The tail rotor's pitch servo sits behind the tail gearbox and needs something to hang on.

Origin: the tail rotor's axis where it crosses the boom's centre line, seen from above, x forward and y left. The gearbox has a flat top that ends at x = -32, with M4 threads at (-24, -24) and (-24, 14). The servo's body is 40 × 20 mm, centred at (-73, -14), and reaches below its flange. The flange's holes are 50 mm apart, at (-48, -14) and (-98, -14), for M4.

At stall the servo's lever pushes along y with 214 N, at x = -49 and 30 mm below the flange. The cowl leaves 37 mm on each side of the centre line. There is steady vibration, and some damp. We make 300 aircraft a year.

The servo can drop through a window in a flat plate, with its flange resting on top. This keeps it low under the cowl and needs no bends. I use 2 mm 5052-H32, laser-cut, tumbled and powder-coated.

The window is 40.6 × 20.6 mm, 0.3 mm clear all round, so the servo's body drops in freely. The M4 screws leave more play than that, 0.25 mm each way in the plate and another 0.25 mm in the flange's own 4.5 mm holes. So the window's edges place the servo, to within 0.3 mm, and the tightened screws hold it there. All four holes are 4.5 mm.

The overhang between gearbox and window is what works hardest. A push of 214 N, 30 mm below, twists it with 6.4 N m. About 50 mm wide there, it sees 96 MPa in shear at stall, below the 110 or so at which the sheet yields. So I keep the full 52 mm of width as far as x = -40 and taper only from there, on the left. The right edge runs straight at y = -30, inside the cowl, with a 5.7 mm strip beside the window.

CAD program (OpenSCAD, mm):

```openscad
// Servo plate.

$fn = 96;

SHEET = 2;
CLEAR_4 = 4.5;

SERVO_PLATE_SCREWS = [for (y = [-24, 14]) [-24, y]];
TAIL_SERVO_AT = [-63, -14];
TAIL_SERVO_SCREWS = [for (x = [15, -35]) TAIL_SERVO_AT + [x, 0]];

x = TAIL_SERVO_AT.x;
y = TAIL_SERVO_AT.y;

function unit(v) = v / norm(v);

// Centre of the arc of radius r that rounds corner p between its neighbours a and b.
function arc_centre(a, p, b, r) =
    let (u = unit(a - p), v = unit(b - p))
    p + (u + v) * r / abs(cross(u, v));

function oblong(u0, u1, v0, v1, radius) =
    [[u0, v0, radius], [u1, v0, radius], [u1, v1, radius], [u0, v1, radius]];

// A convex outline through corners [u, v, radius].
module outline(corners) {
    n = len(corners);
    points = [for (c = corners) [c[0], c[1]]];
    hull()
        for (i = [0 : n - 1])
            translate(arc_centre(points[(i + n - 1) % n], points[i],
                                 points[(i + 1) % n], corners[i][2]))
                circle(r = corners[i][2]);
}

// A flat piece about its middle plane.
linear_extrude(height = SHEET, center = true)
    difference() {
        outline([
            [-16, -30, 4],
            [-16, 22, 4],
            [-40, 22, 6],
            [x - 42, 4, 4],
            [x - 42, -30, 4]
        ]);

        for (p = concat(SERVO_PLATE_SCREWS, TAIL_SERVO_SCREWS))
            translate(p)
                circle(d = CLEAR_4);

        outline(oblong(x - 30.3, x + 10.3, y - 10.3, y + 10.3, 1));
    }
```
